The carrying handle of a 300 m underwater vehicle stands on two posts, and this is the front one, which takes 54 N of the 95 N lift. Heights count from the top of the hull, a painted aluminium tube with a 4 mm wall: there it has an 8 mm hole, a spot face 14 mm wide and 0.5 mm deep, and in that an 11.8 mm counterbore down to 1.65 mm for a 1.5 mm O-ring; the resin handle above has a 14 mm recess up to 2 mm and an M6 thread from 4.5 to 17.5 mm. Inside the hull the post passes the 8.2 mm slot of a saddle, a block 20 mm wide and 10 mm high that bears up on the tube's bore; its two opposed M5 cone points, on a line 9.9 mm down, pull the post onto its seat with 0.7 kN, cables run 22 mm down, and 60 are needed a year.

The post must hold the handle and seal the hull, so it is solid: no leak path runs through it. It is turned from 6061-T6, the tube's own metal, which avoids a galvanic pair in seawater, and anodised.

A 13.5 mm flange, 2.5 mm thick, lands metal on metal on the spot face and shuts the O-ring into its counterbore. Above it, an M6 end 14 mm long screws into the resin, long enough to spread the lift over many turns.

The shank is 7.95 mm and reaches 15 mm down. At the cone points it narrows to 4.5 mm, with a 45 degree cone below the waist, so points pressed in from the sides drive the post downward. The waist is the weakest section: 700 N on 15.9 mm² gives 44 MPa. The 54 N of lift is far less than the 0.7 kN of preload, so the flange never leaves its seat.

The model, in CadQuery:

```python
"""Mast pin. A solid stud, screwed into the handle's front leg, that takes its share of the lift."""

from math import sqrt
import cadquery as cq

HULL_R = 60
BORE_R = 56
POST_DOWN = 15
PIN_D = 8
PIN_WAIST_D = 4.5
PIN_FLANGE_D = 13.5
PIN_SPOT = 0.5
PIN_THREAD = 6
PIN_SEAT = 2
PIN_UP = 16
SADDLE_W = 20
SADDLE_H = 10
SADDLE_TOP = sqrt(BORE_R ** 2 - (SADDLE_W / 2) ** 2)
GRIP_Z = SADDLE_TOP - SADDLE_H / 2 - HULL_R
SHAFT_PLAY = 0.05


def post_foot(r, spot, flange_r):
    """A post from its end inside the hull to the rim of its flange, as (z, r)."""
    return [(-POST_DOWN, r - 0.5), (0.5 - POST_DOWN, r), (-spot, r), (-spot, flange_r)]


def post_waist(r, waist_r):
    """The cone that a saddle's screws bear on, and the room for their points."""
    return [(GRIP_Z + waist_r - r, r), (GRIP_Z, waist_r), (GRIP_Z + 3, waist_r), (GRIP_Z + 3, r)]


PIN_R = (PIN_D - SHAFT_PLAY) / 2
PIN_FOOT, PIN_WAIST = post_foot(PIN_R, PIN_SPOT, PIN_FLANGE_D / 2), post_waist(PIN_R, PIN_WAIST_D / 2)
PIN_HEAD = [(PIN_UP, PIN_THREAD / 2 - 0.7), (PIN_UP - 0.7, PIN_THREAD / 2), (PIN_SEAT, PIN_THREAD / 2), (PIN_SEAT, PIN_FLANGE_D / 2)]

result = (
    cq.Workplane("ZX")
    .polyline([(-POST_DOWN, 0), *PIN_FOOT[:2], *PIN_WAIST, *PIN_FOOT[2:], *PIN_HEAD[::-1], (PIN_UP, 0)])
    .close()
    .revolve(360, (0, 0, 0), (1, 0, 0))
)
```
